- 200 a year are needed to close the ends of a hollow gantry beam against cutting dust, and to give its setting screws a face to push on.
- Datum, mm: the beam's end face, its front side and its underside.
- Beam end: 368 deep, 328 high, upper corners chamfered 4. Two M6 holes, 12 deep, lie 48 and 320 from the front and 7 up. The floor's edges behind the plate are 14 thick.
- Setting screws: two M16 push squarely on the outside, 26 and 342 from the front, 19 up, each tightened to 10 N m.
- Below: the beam's 10 thick foot stands on a flat seat, which the plate must not touch.
- Outside: a fixed wall stands 11 from the beam's end, and the beam must be able to move 4 towards it.
- The beam's precise seats are finished before this part goes on, so heat is not allowed.

A flat plate is enough, so it is laser-cut from 6 mm 5052-H32. It leaves 5 mm to the wall outside.

The setting screws fix the thickness. Each pushes with 10 / (0.2 x 0.016) = 3.1 kN, centred 5 mm above the floor's edge. If a strip 30 mm wide carries that as a cantilever, it bends with about 87 MPa, which this alloy bears.

Welding is ruled out, so the plate is bedded in epoxy and held by two countersunk M6 screws. Their heads sit 0.3 mm below the face.

It is 336 mm high and hangs 8 mm below the beam. That hides most of the foot and stays 2 mm clear of the seat. The upper corners follow the beam's 4 mm chamfer, the lower ones have 1 mm, and the cut edges are broken 0.3 mm for the hands.

CAD program (FreeCAD, mm):

```python
"""End plate: x outwards from the beam's end face, y from its side, z up from the plate's lower edge, 8 below the beam's underside."""

import FreeCAD as App
import Part
from FreeCAD import Vector

EDGE_BREAK = 0.3  # on cut edges that a hand meets
BEAM_DEPTH = 368
BEAM_HEIGHT = 328
EDGE_CHAMFER = 4
SILL = 14
END_PLATE = 6
END_PLATE_DROP = 8  # below the beam, to cover the foot
END_PLATE_CORNER = 1  # the lower two
END_SCREW_PITCH = 272
END_SCREW_HOLE = 6.6
END_SCREW_HEAD = 13.4  # ISO 10642
END_SCREW_SUNK = 0.3


def row(count, pitch, middle=0):
    return [middle + (i - (count - 1) / 2) * pitch for i in range(count)]


END_SCREWS_Y = row(2, END_SCREW_PITCH, BEAM_DEPTH / 2)
END_PLATE_HOLES = [Vector(END_PLATE, y, END_PLATE_DROP + SILL / 2) for y in END_SCREWS_Y]
LEFT = Vector(-1, 0, 0)

height = BEAM_HEIGHT + END_PLATE_DROP
outline = Part.makePolygon([
    Vector(0, END_PLATE_CORNER, 0),
    Vector(0, BEAM_DEPTH - END_PLATE_CORNER, 0),
    Vector(0, BEAM_DEPTH, END_PLATE_CORNER),
    Vector(0, BEAM_DEPTH, height - EDGE_CHAMFER),
    Vector(0, BEAM_DEPTH - EDGE_CHAMFER, height),
    Vector(0, EDGE_CHAMFER, height),
    Vector(0, 0, height - EDGE_CHAMFER),
    Vector(0, 0, END_PLATE_CORNER),
    Vector(0, END_PLATE_CORNER, 0),
])
plate = Part.Face(outline).extrude(Vector(END_PLATE, 0, 0))

# the edges around both large faces
rims = [e for e in plate.Edges if abs(e.CenterOfMass.x - END_PLATE / 2) > END_PLATE / 4]
plate = plate.makeChamfer(EDGE_BREAK, rims)

sink = END_SCREW_HEAD / 2 + END_SCREW_SUNK
for point in END_PLATE_HOLES:
    plate = plate.cut(Part.makeCylinder(END_SCREW_HOLE / 2, END_PLATE, point, LEFT))
    # 90 degree countersink: as deep as its radius
    plate = plate.cut(Part.makeCone(sink, 0, sink, point, LEFT))

result = plate
Part.show(result)
```
